The upper and lower skins of a drone's right wing meet edge to edge at the leading edge. Along most of the span a straight strip inside joins them. Near the fuselage the edge curves into a fairing, and this piece must do the same job there. 60 a year.

Datum is the upright plane in which the fairing meets the fuselage. The curved stretch to be joined lies between about 45 and 275 mm out from it. The skins' inner faces are supplied as a master surface, and both skins are glued to this piece. The first rib stands at 110 mm, with its nose cut back well clear.

The piece is hidden. It holds the skins in line against airflow at 25 m/s, and sees no other load.

The leading edge curves in plan here, the skins bend round it, and its section changes all the way, so a folded strip cannot follow it. At 60 a year a forming tool for so small a piece does not pay either. Resin printing gives the changing curve directly, with a surface fine enough for a thin glue line.

The piece is a gutter that runs from 52 to 266 mm out from the datum plane. It follows the skins' inner faces at a distance of about 0.2 mm, which is the room for glue. At its outer end it reaches about 7 mm back from the leading edge on both skins, enough to lap each of them.

The wall is 0.7 mm on both flanks. It has only to keep two thin edges in line, and once glued the skins stiffen it. Near the fuselage the skins meet at a sharp edge. One smooth curve round it would stand about 0.6 mm off the skins' edges at the inner end, and leave a wall of only about 0.3 mm there. So each face of the gutter is drawn as an upper and a lower curve that meet in a corner behind the leading edge. This keeps the room for glue at about 0.2 mm and the wall at no less than 0.7 mm there too. It prints standing on end.

The part in CadQuery (millimetres):

```python
"""Right root nose.

Drawn for the left wing, then mirrored: the fairing's plane is x = 0, and the finished piece lies on its -x side, with y aft and z up from the chord plane.
"""

import math
import cadquery as cq

AXIS_Z = 440  # fuselage and pusher axis
WING_Z = 565  # chord plane
BOND = 0.15  # glue line
BODY = [(-750, 220, 0.36), (-600, 263, 0.215), (-400, 294, 0.1), (-200, 304, 0.008), (0, 298, -0.065), (200, 278, -0.13),
        (450, 237, -0.203), (700, 176, -0.288), (900, 110, -0.375), (1070, 38, -0.47)]
DOME_Y = BODY[0][0]
LE_Y, LE_SWEEP = -672, 29.5  # leading edge on the centre line
TE_Y, TE_SWEEP = -112, 26
THICKNESS, CAMBER, NOSE_DRAFT = 0.12, 0.3, 0.012  # cambered near the nose only, so that the elevons trim it with 5 deg
FAIRING_X, FAIRING_TOE = 241, 3.8  # the fairing's edge on the fuselage lies in an upright plane through this x at y = 0, toed in at the front
FAIRING_REACH = 380
ROOT_NOSE, ROOT_NOSE_WALL, ROOT_NOSE_GAP = (52, 266), 0.7, 0.2  # where the fairing curves, the strip is printed: its ends out from the fairing's plane


def sin(degrees):
    return math.sin(math.radians(degrees))


def cos(degrees):
    return math.cos(math.radians(degrees))


def tan(degrees):
    return math.tan(math.radians(degrees))


def steps(first, last, count):
    return [first + (last - first) * k / count for k in range(count + 1)]


def solve(miss, low, high):
    """Where miss changes its sign between low and high."""
    rising = miss(high) > miss(low)
    for _ in range(40):
        middle = (low + high) / 2
        low, high = (low, middle) if (miss(middle) > 0) == rising else (middle, high)
    return middle


def meridian(y):
    """Radius and slope of the fuselage at a station."""
    k = max(0, min(len(BODY) - 2, sum(row[0] <= y for row in BODY) - 1))
    (y0, r0, m0), (y1, r1, m1) = BODY[k:k + 2]
    step, d = y1 - y0, y - y0
    a = (3 * (r1 - r0) / step - 2 * m0 - m1) / step
    b = (m0 + m1 - 2 * (r1 - r0) / step) / step ** 2
    return r0 + d * (m0 + d * (a + d * b)), m0 + d * (2 * a + 3 * d * b)


def radius(y, depth=0.0):
    """Radius of the surface that lies this deep under the outside."""
    r, slope = meridian(y)
    return r - depth * math.hypot(1, slope)


def foil(t, side):
    """The wing's section in chords, from the nose (t = 0) to the trailing edge (1), on the upper (1) or lower (-1) side."""
    along = t * (t + NOSE_DRAFT) / (1 + NOSE_DRAFT)
    half = 5 * THICKNESS * (0.2969 * t - 0.126 * t ** 2 - 0.3516 * t ** 4 + 0.2843 * t ** 6 - 0.1036 * t ** 8)
    return along, side * half * (1 + side * CAMBER * (1 - along) ** 2)


def plain_wing(out, t, side):
    """A point of the wing without its fairing, this far out from the fairing's plane: y in that plane, and z."""
    along, high = foil(t, side)
    y0, slope = LE_Y + along * (TE_Y - LE_Y), tan(LE_SWEEP) + along * (tan(TE_SWEEP) - tan(LE_SWEEP))
    x = (FAIRING_X + out / cos(FAIRING_TOE) + y0 * tan(FAIRING_TOE)) / (1 - slope * tan(FAIRING_TOE))
    chord = TE_Y - LE_Y + x * (tan(TE_SWEEP) - tan(LE_SWEEP))
    return (x - FAIRING_X) * sin(FAIRING_TOE) + (y0 + slope * x) * cos(FAIRING_TOE), high * chord


def shoulder(along):
    """Height over the chord plane at which the fairing's plane cuts the fuselage."""
    x, y = FAIRING_X + along * sin(FAIRING_TOE), along * cos(FAIRING_TOE)
    return math.sqrt(max(radius(y, -BOND) ** 2 - x * x, 0)) + AXIS_Z - WING_Z


FAIRING_ENDS = solve(shoulder, DOME_Y, -400), solve(shoulder, 0, 400)


def mould_line(out, t, side):
    """A point on the inside of the left wing's skin: x out from the fairing's plane, y aft along it, z up from the chord plane. Toward the fuselage the section swells into the fairing."""
    (y, z), (root_y, root_z) = plain_wing(out, t, side), plain_wing(0, t, side)
    edge = FAIRING_ENDS[0] + (FAIRING_ENDS[1] - FAIRING_ENDS[0]) * t * (t + 0.3) / 1.3
    near = max(0, 1 - out / FAIRING_REACH)
    return cq.Vector(out, y + (edge - root_y) * near ** 5, z + (shoulder(edge) - root_z) * near ** 6 * (side > 0))


def skin_point(out, t, side, wall=0.0):
    """The same, moved outward by wall within its section."""
    point = mould_line(out, t, side)
    if not wall:
        return point
    normal = (mould_line(out + 0.01, t, side) - point).cross(mould_line(out, t + 1e-5, side) - point).normalized() * side
    return point + cq.Vector(0, normal.y, normal.z) * (wall / (1 - normal.x ** 2))


INNER_STATIONS = [0, 15, 32, 52, 75, 102, 134, 172, 216, 266, 322, 384, 452, 526, 606, 692, 780, 870]


def nose_curves(out, depth):
    """The skins' insides round the leading edge, moved inward by depth: an upper and a lower curve. They meet at a corner in the chord plane, for the edge is sharp near the fuselage."""
    upper, lower = ([skin_point(out, t, side, -depth) for t in steps(0.11, solve(lambda t: skin_point(out, t, side, -depth).z, 0, 0.05), 5)] for side in (1, -1))
    return [cq.Edge.makeSpline(points, parameters=steps(0, 1, 5)) for points in (upper[:-1] + lower[-1:], lower[::-1])]


def make_left_root_nose():
    sections = []
    for out in (out for out in INNER_STATIONS if ROOT_NOSE[0] <= out <= ROOT_NOSE[1]):
        outside, inside = (nose_curves(out, depth) for depth in (ROOT_NOSE_GAP, ROOT_NOSE_GAP + ROOT_NOSE_WALL))
        sections.append(cq.Wire.assembleEdges([
            *outside,
            cq.Edge.makeLine(outside[1].endPoint(), inside[1].endPoint()),
            *inside[::-1],
            cq.Edge.makeLine(inside[0].startPoint(), outside[0].startPoint()),
        ]))
    return cq.Workplane(obj=cq.Solid.makeLoft(sections))


piece = make_left_root_nose()

result = piece.mirror("YZ")
```
